We need the housing of a small joint drive, 8,000 a year. Measure from its rear face, along the axis.

- A 46.2 mm rotor turns inside, up to 20.5 mm.
- A steel gear ring, 31.09 mm across, must be held rigidly from 24.5 to 27.5 mm.
- A crossed-roller bearing, 41 mm across and 5 wide, has its back at 29 mm. A 53 mm retainer, 5 thick, clamps it and ends flush at 39 mm. It brings three M2.5 screws on a 23 mm radius and six M3 on 23.5.
- The rear lid has a 47 mm spigot and four M2 screws on a 25.4 mm radius.
- Outside, the drive lies in a 56 mm cradle, held by M4 screws at 6 and 17.5 mm, which reach 4.25 mm into the case.

Three 1.4 mm phase wires and a 0.8 mm thermistor lead must get from the winding to the lid without touching the rotor. So must the 1.4 mm lead of an encoder in the retainer, which enters on a 24.5 mm radius. Peak torque is 7.3 N m, with about 5 N m of bending. Use is indoors.

Gear ring, bearing and lid must share one axis, so the case is turned from 6061-T6 tube with its second end set true to the first, then drilled, tapped and anodised.

The outside is 56 mm for the cradle and the bore 47 mm, which leaves the rotor 0.4 mm a side. The 4.5 mm wall has room for four 2.5 mm wire holes with 1 mm of metal on either side. A groove at 20.5 to 24.5 mm, beyond the rotor's rim, opens them to the winding. A fifth hole, from the retainer's seat to the groove, lets in the encoder's lead. This shares the fourth wire hole with the thermistor's: 2.2 mm of leads in 2.5 mm.

A 3 mm web holds the gear ring. Its 31.00 mm bore is 0.09 mm smaller than the ring, which goes in with the case warmed. In front of it a shoulder of 38 mm bore backs the bearing.

The retainer's seat lies at 33.8 mm, 0.2 mm below the bearing's front. The screws therefore clamp the bearing, not the case. The two M4 threads pass through the full wall. Their screws end 0.25 mm short of the bore; any that reach 4.9 mm in would touch the rotor.

The model, in CadQuery:

```python
"""Short case."""

from math import radians, tan
import cadquery as cq

CLAMP_GAP = 0.2  # stays open under the retainer, so that its screws clamp the output bearing's outer ring at any width
EDGE = 0.3
PITCH = {2: 0.4, 2.5: 0.45, 3: 0.5}  # ISO metric
OUTPUT_BEARING = (30, 41, 5)  # crossed rollers
MODULE_R = 28
ROOM_R = 23.5
SHORT_CASE = 39
WEB = (24.5, 27.5)
LID_SCREW_R = 25.4
RETAINER_R = 26.5
RETAINER_THICK = 5
MOUNT_R = 23.5
RETAINER_SCREW_R = 23
LEAD_R, LEAD_WAY = 25.75, 2.5  # the leads pass the rotor inside the case's wall, in holes of this size
PHASE_ANGLE, PHASE_PITCH, SIGNAL_ANGLE, SIGNAL_R = 90, 7.5, -75, 24.5  # a hole for each phase, and one for encoder and thermistor
RECESS_R = 26  # a groove beyond the rotor's rim opens these holes to the winding
SIDE_SCREWS = (6, 17.5)  # heights of the M4 threads for the cradle
STATOR_END = 20.5
FIRST_RING_R = 15.5


def drilled(d, depth, start=()):
    """A blind hole's cutter, which points up from the origin; start holds the corners of a wider mouth."""
    r = d / 2
    side = [*start, (r, depth)] if start else [(r, 0), (r, depth)]
    return (
        cq.Workplane("XZ")
        .polyline([(0, 0), *side, (0, depth + r * tan(radians(31)))])
        .close()
        .revolve(360, (0, 0), (0, 1))
    )


def tapped(size, thread, spare=4):
    """Spare: the pitches that are drilled beyond a blind thread."""
    d = size - PITCH[size]
    mouth = [(size / 2, 0), (size / 2, thread), (d / 2, thread)]
    return drilled(d, thread + spare * PITCH[size], mouth)


def at_each(places, cutter):
    return places.eachpoint(lambda loc: cutter.val().moved(loc), True)


length = SHORT_CASE
seat = length - RETAINER_THICK - CLAMP_GAP
race = length - RETAINER_THICK - OUTPUT_BEARING[2]  # where the output bearing's back lies
race_r = OUTPUT_BEARING[1] / 2
shoulder_r = race_r - 1.5

case = (
    cq.Workplane("XZ")
    .polyline([
        (ROOM_R, EDGE), (ROOM_R + EDGE, 0),
        (MODULE_R - EDGE, 0), (MODULE_R, EDGE),
        (MODULE_R, length - EDGE), (MODULE_R - EDGE, length),
        (RETAINER_R + EDGE, length), (RETAINER_R, length - EDGE),
        (RETAINER_R, seat),
        (race_r + EDGE, seat), (race_r, seat - EDGE),
        (race_r, race),
        (shoulder_r + EDGE, race), (shoulder_r, race - EDGE),
        (shoulder_r, WEB[1]),
        (FIRST_RING_R, WEB[1]),
        (FIRST_RING_R, WEB[0] + EDGE), (FIRST_RING_R + EDGE, WEB[0]),
        (ROOM_R, WEB[0]),
    ])
    .close()
    .revolve(360, (0, 0), (0, 1))
)

recess = (
    cq.Workplane("XY", origin=(0, 0, STATOR_END))
    .circle(RECESS_R)
    .circle(ROOM_R)
    .extrude(WEB[0] - STATOR_END)
)
case = case.cut(recess)

# threads in the front
front = cq.Workplane("XY", origin=(0, 0, seat))
mount_thread = tapped(3, 6.6, spare=2).rotate((0, 0, 0), (1, 0, 0), 180)
retainer_thread = tapped(2.5, 6.6, spare=2).rotate((0, 0, 0), (1, 0, 0), 180)
case = case.cut(at_each(front.polarArray(MOUNT_R, 30, 360, 6), mount_thread))
case = case.cut(at_each(front.polarArray(RETAINER_SCREW_R, 0, 360, 3), retainer_thread))

# ways for the leads
signal_hole = (
    front.polarArray(SIGNAL_R, SIGNAL_ANGLE, 360, 1)
    .circle(LEAD_WAY / 2)
    .extrude(-(seat - WEB[0] + 0.5))
)
case = case.cut(signal_hole)
back = cq.Workplane("XY")
lead_hole = drilled(LEAD_WAY, STATOR_END + 1)
for angle in (PHASE_ANGLE + PHASE_PITCH, PHASE_ANGLE, PHASE_ANGLE - PHASE_PITCH, SIGNAL_ANGLE):
    case = case.cut(at_each(back.polarArray(LEAD_R, angle, 360, 1), lead_hole))

# threads for the lid
case = case.cut(at_each(back.polarArray(LID_SCREW_R, 45, 360, 4), tapped(2, 6)))

# threads for the cradle
side_holes = (
    cq.Workplane("YZ", origin=(-MODULE_R, 0, 0))
    .pushPoints([(0, z) for z in SIDE_SCREWS])
    .circle(4 / 2)
    .extrude(MODULE_R - ROOM_R + 0.5)
)
case = case.cut(side_holes)

result = case
```
